Please design the small support under the inner edge of a sprocket cover on a pallet conveyor. Each conveyor has four, so 80 a year.

It stands on a cross tie whose flat top is 100 wide, and is welded there. The cover is 3 mm sheet; its underside lies 71 above the tie. One M6 × 12 screw comes down through the cover over the support's middle, and must come out again whenever the chains are serviced.

Chain tracks 50 wide run along the conveyor, their centres 240 to each side of the support.

Somebody will step on the cover sooner or later: allow 1 kN straight down. Expect dust and some oil.

The support only has to fill a height and hold a thread. A length of 30 mm square bar does that with two saw cuts and one hole. S235 welds straight to the tie.

It is 71 mm long, so the cover lies flat on it without packing. The 30 mm square gives the sheet a broad seat and stands well inside the tie's 100 mm top, with room for a weld all round. One kilonewton on 900 mm² is 1.1 N/mm², so strength plays no part.

The M6 hole is tapped 16 mm deep from the top. After 3 mm of cover the screw enters 9 mm, which leaves space below its tip for dirt. A thread in solid bar also stands repeated removal. The piece is painted with the conveyor's frame.

CAD program (build123d, mm):

```python
"""Guard rest. Origin on its top."""

from build123d import *

Z = Vector(0, 0, 1)
CHAIN = {"08B": (12.7, 8.5, 7.75, 11.8, 15), "12B": (19.05, 12.1, 11.7, 16.1, 20), "16B": (25.4, 15.9, 17, 21, 32)}  # ISO 606: pitch, roller, inner width, plate height, width
PALLET_H = 150
LEVEL = 400  # tops of the rollers and of the pallets
CHAIN_TOP = LEVEL - PALLET_H
BED_H = 150
BED_Z = 90
STRIP_T = 10
TRACK = 50
STRIP_Z = CHAIN_TOP - CHAIN["16B"][3] - STRIP_T
GUARD_Z = BED_Z + BED_H
GUARD_REST = 30


def rounds(d, starts, way, length, mode=Mode.ADD):
    """A cylinder from each start along way."""
    with Locations(*[Plane(start, z_dir=way) for start in starts]):
        Cylinder(d / 2, length, align=(Align.CENTER, Align.CENTER, Align.MIN), mode=mode)


def holes(d, starts, way, depth):
    rounds(d, starts, way, depth, Mode.SUBTRACT)


with BuildPart() as part:
    Box(GUARD_REST, GUARD_REST, GUARD_Z - STRIP_Z + TRACK, align=(Align.CENTER, Align.CENTER, Align.MAX))
    holes(6, [(0, 0, 0)], -Z, 16)

result = part.part
```
